- A fixed pin on which a gear or a small roller turns, inside a toy robot.
- It spans two plywood plates, each 3 mm thick and 9.6 mm apart, through drilled holes of 1.95 mm.
- The gear that turns on it has a 2.1 mm bore, the roller 2.25 mm.
- Pushed in from the left plate's outer side, where there is free room. It must not turn or creep out.
- On the right plate's outer side a motor lies flat, with its rim over the hole: nothing may stand proud there.
- Worst load: 3.5 N from the gears, between the plates.
- Dry use, a drop of oil at assembly.
- Two in each robot, so 40,000 a year.

At 40,000 a year a small headed pin is a cold-heading job: wire of C10C steel gets its head in one blow, is knurled where it lies in the left plate, and is then nickel-plated.

The shank is 2 mm, 0.05 mm over the holes, and runs freely in both bores. In mid-span 3.5 N bends it with 3.5 × 9.6 / 4 = 8.4 N mm, or 11 MPa, which is very little for steel.

Under the head it is 15 mm long, 0.6 mm less than both plates and the gap. The full 15.6 mm would leave nothing for thin plywood: with each plate 0.2 mm under size, the tip would stand 0.4 mm proud and keep the motor from seating flat. At 15 mm it ends 0.6 mm inside the right plate's outer face, or 0.2 mm with plates as thin as that, and still reaches 2.4 mm into a full plate. The head, 3.6 mm across and 0.8 mm high, stops it at that depth, and the knurl keeps it from turning. A smooth shank would have only its 0.05 mm of squeeze to hold it in wood that slackens with time. The knurl is straight, 2.15 mm across its ridges, and runs from the fillet under the head to 2.5 mm down, so that it stays inside the left plate; it bites 0.1 mm into the wood all round, against creeping out as well. A 0.2 mm chamfer on the tip finds the second hole.

CAD program (CadQuery, mm):

```python
"""Knurled pin."""

import cadquery as cq

T = 3
SHAFT = 2  # axle, pins and motor shaft alike
GEAR_L = 6  # over the boss
SPACER_L = 3
END_PLAY = 0.6  # of the axle, the idler and the tail roller: each fills the gap between the gear plates but for this
GEAR_GAP = GEAR_L + SPACER_L + END_PLAY
PIN_SHORT = 0.6  # of the right plate's outer face, so that thin plates don't leave the tip proud under the motor
PIN_L = GEAR_GAP + 2 * T - PIN_SHORT
PIN_HEAD = (3.6, 0.8)  # across, high
PIN_LEAD = 0.2
KNURL_D = 2.15  # across its ridges
KNURL_END = 2.5  # under the head, still inside the left plate
KNURL_RIDGES = 12

# The idler and the tail roller each turn on one; the knurl under its head bites into the left gear plate
shank = cq.Workplane("XY").circle(SHAFT / 2).extrude(-PIN_L).faces("<Z").edges().chamfer(PIN_LEAD)
head = cq.Workplane("XY").circle(PIN_HEAD[0] / 2).extrude(PIN_HEAD[1]).faces(">Z").edges().fillet(PIN_LEAD)
pin = (
    shank.union(head)
    .edges(cq.selectors.BoxSelector((-SHAFT, -SHAFT, -0.1), (SHAFT, SHAFT, 0.1)))
    .edges("%CIRCLE")
    .edges(cq.selectors.RadiusNthSelector(0))
    .fillet(PIN_LEAD)
)

ridge = KNURL_D - SHAFT  # half of its depth stands out of the shank
ridges = (
    cq.Sketch()
    .parray(KNURL_D / 2, 0, 360, KNURL_RIDGES)
    .polygon([(0, 0), (-ridge, ridge), (-ridge, -ridge), (0, 0)])
)
knurl = (  # from the fillet down
    cq.Workplane("XY")
    .workplane(offset=-PIN_LEAD)
    .placeSketch(ridges)
    .extrude(PIN_LEAD - KNURL_END)
)

result = pin.union(knurl)
```
